- Gives the earthed mounting band of a 12 kV pole-top insulator a firm seat at the insulator's middle. Positions are from that middle.
- Core: a plain glass-epoxy rod, 30 mm across and 356 mm long. The part must not slip or turn on it.
- Band: two steel halves, 32 mm wide, that close to 38.15 mm inside. It must stay centred along the rod, yet turn half round when slackened for mounting.
- Housings: silicone, 40 mm outside, moulded up to 18 mm from the middle on each side. Rain must not reach the rod between them.
- Load: a line pulls 200 N across the insulator, 238 mm from the middle.
- Twenty years outdoors, -30 to +40 °C.
- 20,000 a year.

The band has to pass 200 N x 238 mm = 48 N·m from the rod to the crossarm. Rubber under it would creep and let it slacken, so it clamps steel.

- **Seat:** 38 mm across and 33 mm long, which gives the 32 mm band 0.5 mm at each side. Shoulders of 39.8 mm keep it from walking along the rod. The seat is round, so the slackened band can turn.
- **Necks:** 34 mm across and 8 mm long at each end. The silicone covers them 3 mm thick and seals the joint between steel and rod.
- **Hold on the rod:** a crimp, which needs no hole or thread in the glass-epoxy. The bore starts 0.2 mm over the rod, slides to the middle and is closed to 30 mm. One mouth has a 0.8 mm chamfer to lead it on.
- **Making:** turned from seamless tube, which already has most of the bore. Mild steel closes under the dies without cracking. It is galvanised first, with the bore plugged to keep zinc out of the sliding fit.

The model, in CadQuery:

```python
"""Centre sleeve."""

import cadquery as cq

FITTING_D = 39.8
ROD_D, NECK_D, NECK_L, MOUTH_CHAMFER = 30, 34, 8, 0.8
WAIST_L = 36
BAND_SEAT_D = 38
BAND_SEAT_L = 33
slack = 0

waist = cq.Workplane("YZ").circle((FITTING_D + slack) / 2).extrude(WAIST_L / 2, both=True)
band_groove = (
    cq.Workplane("YZ")
    .circle(FITTING_D)
    .circle((BAND_SEAT_D + slack) / 2)
    .extrude(BAND_SEAT_L / 2, both=True)
)
neck = cq.Workplane("YZ").circle((NECK_D + slack) / 2).extrude(WAIST_L / 2 + NECK_L, both=True)
rod = cq.Workplane("YZ").circle((ROD_D + slack) / 2).extrude(WAIST_L + NECK_L, both=True)

result = (
    waist.cut(band_groove)
    .union(neck)
    .cut(rod)
    # bore mouth at the +X end
    .faces(">X")
    .edges(cq.selectors.RadiusNthSelector(0))
    .chamfer(MOUTH_CHAMFER)
)
```
